Goods in a delivery robot ride in a removable container that shop staff lift out to reach the battery.

- It drops through an opening of 458 x 350 mm with 51 mm corner radii, and stands on a flat hatch 279 mm below the top of the surrounding panel.
- Six screw heads, 16 mm across and 3.5 mm high, stand on the hatch at 0 and ±165 mm lengthwise and ±123.5 mm crosswise from the opening's centre.
- The shut lid lies 10 mm above the panel.
- Hold 15 kg and at least 32 litres.
- Rain that falls on the panel while the lid is open must not run down beside it.
- It should be light, warm to the touch and kind to bottles, go in either way round, and lift out without tools.
- 150 a year.

Light, insulating and soft on bottles points to bead foam: expanded polypropylene, pressed in a two-part mould. Walls of 12 mm and a floor of 14 mm leave about 36 litres. The 15 kg spread over the floor is only about 1.2 kPa.

All walls have 1.5 degrees of draft, which frees the part from the mould and also lets it drop easily into the opening. At the top it is 456 x 348 mm, 1 mm clear all round.

A lip 5 mm high reaches 5 mm out and covers that gap by 4 mm, so rain runs past it. It stays 5 mm under the lid.

Each end wall has a finger recess, 90 x 24 mm and 7 mm deep. The foam is soft enough to strip off the core there. Six pockets 5 mm deep clear the screw heads. The part is symmetrical, so either way round fits.

The part in build123d (millimetres):

```python
"""Liner."""

import math
from build123d import *

WALL = 3
TUB_Z = 305
BAND_TOP = 598
SHEET = 3
UPSTAND_H = 6
HATCH_GAP = 2
LINER_X = 8
HATCH_SCREWS = [(LINER_X + x, y) for x in (-165, 0, 165) for y in (-123.5, 123.5)]  # centred under the liner, which fits either way round
HATCH_Z = TUB_Z + UPSTAND_H + WALL + HATCH_GAP
LINER_Z = HATCH_Z + SHEET
LINER_PLAN, LINER_WALL, LINER_FLOOR, LINER_DRAFT = (456, 348, 50), 12, 14, 1.5
LINER_LIP, LINER_LIP_T, LINER_GRIP, LINER_GRIP_DROP = 5, 5, (90, 24, 7), 30  # the lip sheds rain past the gap; a finger recess in each end wall
UP = (Align.CENTER, Align.CENTER, Align.MIN)
SIDES = (-1, 1)


def tan(angle):
    return math.tan(math.radians(angle))


def liner_body(depth=0):
    """The liner's outside, or with depth the cargo room."""
    z0, z1 = (LINER_FLOOR, BAND_TOP - LINER_Z + LINER_LIP_T + 1) if depth else (0, BAND_TOP - LINER_Z)
    with BuildPart() as body:
        for z in (z0, z1):
            by = depth + (BAND_TOP - LINER_Z - z) * tan(LINER_DRAFT)
            with BuildSketch(Plane.XY.offset(z)):
                RectangleRounded(LINER_PLAN[0] - 2 * by, LINER_PLAN[1] - 2 * by, LINER_PLAN[2] - by)
        loft(ruled=True)
        fillet(body.edges().group_by(Axis.Z)[0], 6)
    return body.part


def cargo_room():
    """With the two finger recesses, off which the soft foam strips."""
    length, height, depth = LINER_GRIP
    wall = LINER_PLAN[0] / 2 - LINER_WALL - LINER_GRIP_DROP * tan(LINER_DRAFT)
    with BuildPart() as room:
        add(liner_body(LINER_WALL))
        with BuildSketch(*[Plane((i * (wall - 1), 0, BAND_TOP - LINER_Z - LINER_GRIP_DROP), (0, 1, 0), (i, 0, 0)) for i in SIDES]):
            SlotOverall(length, height)
        extrude(amount=depth + 1, taper=20)
    return room.part


with BuildPart() as liner:
    add(liner_body())
    with BuildSketch(Plane.XY.offset(BAND_TOP - LINER_Z + LINER_LIP_T)):
        RectangleRounded(LINER_PLAN[0] + 2 * LINER_LIP, LINER_PLAN[1] + 2 * LINER_LIP, LINER_PLAN[2] + LINER_LIP)
    extrude(amount=-LINER_LIP_T, taper=LINER_DRAFT)
    add(cargo_room(), mode=Mode.SUBTRACT)
    with Locations(*[(x - LINER_X, y) for x, y in HATCH_SCREWS]):  # over the hatch's thumb screws
        Cone(14, 12, 5, align=UP, mode=Mode.SUBTRACT)

result = liner.part
```
